- Purpose: joins the upper arm tube of a robot to a joint housing, one at each end of the tube.
- Housing port (its face is the datum): 116 mm outside, 90 mm pilot bore 4.5 deep, twelve M4 threads 8 deep on a 102 mm circle starting at 15°, and a 4 mm dowel at 0° on the same circle, standing 5 mm out.
- Tube: 86 mm outside, bored to 80.5 for 29 mm, with two reamed 4 mm holes 9 mm from its end, at 90° and 270°. Its length is cut to suit.
- An elastic cover slides down the tube over the screws. It needs a catch next to the housing face, 2 mm high and at least 0.6 deep, and must stay within about 120 mm outside.
- Wires with plugs pass through; keep 60 mm clear.
- Bending: 150 N m at worst, reversing.
- Quantity: 4,000 a year.

Everything here is round and concentric, so I turn it from 6061-T6 and drill it.

A 4 mm pilot centres it in the housing. The plate is 7 mm thick, so M4 × 14 screws get 7 mm of thread. At 150 N m the worst screw sees 4 × 150,000 / (12 × 102) = 490 N, little for an M4.

The tube is bonded over a 28 mm spigot. The first 5 mm fit closely and centre it. The other 23 mm leave 0.15 mm for epoxy, which sees 150,000 / (π × 40.1² × 23) = 1.3 MPa. Two cross-pin holes clock the tube and back up the bond.

The rim is 112 mm across, which leaves room for the cover under its limit. A step 0.9 mm deep and 2 mm high beside the housing face gives the cover its catch. The 73 mm bore lets the plugs through.

The part in CadQuery (millimetres):

```python
"""Arm flange."""

import math
import cadquery as cq

LEAD = 0.4
SLIP, PILOT_PLAY = 0.01, 0.025  # on the radius of a sliding fit, and of the H7/f7 pilot between two links
DOWEL_TIGHT = 0.02  # a dowel's seat is reamed under size
BOND = 0.025  # off the radius of what is bonded
CLEARANCE = {2: 2.4, 2.5: 2.9, 3: 3.4, 4: 4.5, 5: 5.5, 8: 9}

COUPLING_R, COUPLING_COUNT, COUPLING_START = 51, 12, 15
DOWEL_D, PILOT_R, SPIGOT = 4, 45, 4
UPPER_TUBE_R, TUBE_WALL = 43, 3
TUBE_SKIM, LAND, EPOXY = 0.25, 5, 0.15  # bonded ends: bored out of the tube, centring land at the spigot's root, gap beyond it
CROSS_PIN_D, CROSS_PIN_Z = 4, 9  # two in each bond clock it and back up the epoxy
ARM_BOLT_D, ARM_BOLT_GRIP = 4, 7
ARM_FLANGE_R, ARM_SPIGOT, ARM_BORE_R, BEAD, BEAD_HEIGHT = 56, 28, 36.5, 0.6, 2


def corners(points):
    """An outline of (r, z) or (r, z, chamfer) as plain points."""
    plain = []
    for k, (r, z, *edge) in enumerate(points):
        for other in (points[k - 1], points[(k + 1) % len(points)]) if edge else ():
            part = edge[0] / math.dist((r, z), other[:2])
            plain.append((r + (other[0] - r) * part, z + (other[1] - z) * part))
        if not edge:
            plain.append((r, z))
    return plain


def spigot_outline(r, z, length):
    """What is bonded into a tube of radius r, from the root to the tip."""
    seat_r = r - TUBE_WALL + TUBE_SKIM
    return [(seat_r - BOND, z), (seat_r - BOND, z + LAND), (seat_r - EPOXY, z + LAND + EPOXY - BOND), (seat_r - EPOXY, z + length, LEAD)]


thick = ARM_BOLT_GRIP
outside = [
    (PILOT_R - PILOT_PLAY, -SPIGOT, LEAD),
    (PILOT_R - PILOT_PLAY, 0),
    (ARM_FLANGE_R - BEAD - 0.3, 0),
    (ARM_FLANGE_R - BEAD - 0.3, BEAD_HEIGHT),
    (ARM_FLANGE_R, BEAD_HEIGHT),
    (ARM_FLANGE_R, thick, 1),
    *spigot_outline(UPPER_TUBE_R, thick, ARM_SPIGOT),
]
inside = [(ARM_BORE_R, thick + ARM_SPIGOT, 0.5), (ARM_BORE_R, -SPIGOT, 0.5)]

flange = (
    cq.Workplane("XZ")
    .polyline(corners(outside + inside))
    .close()
    .revolve(360, (0, 0, 0), (0, 1, 0))
)

# Bolt holes and the dowel's hole, from the tube side
flange = (
    flange.copyWorkplane(cq.Workplane("XY", origin=(0, 0, thick)))
    .polarArray(COUPLING_R, COUPLING_START, 360, COUPLING_COUNT)
    .hole(CLEARANCE[ARM_BOLT_D])
    .pushPoints([(COUPLING_R, 0)])
    .hole(DOWEL_D + 2 * SLIP)
)

# Cross pins, through both sides of the spigot
pins = (
    cq.Workplane("XZ", origin=(0, 0, thick + CROSS_PIN_Z))
    .circle((CROSS_PIN_D - DOWEL_TIGHT) / 2)
    .extrude(UPPER_TUBE_R, both=True)
)

result = flange.cut(pins)
```
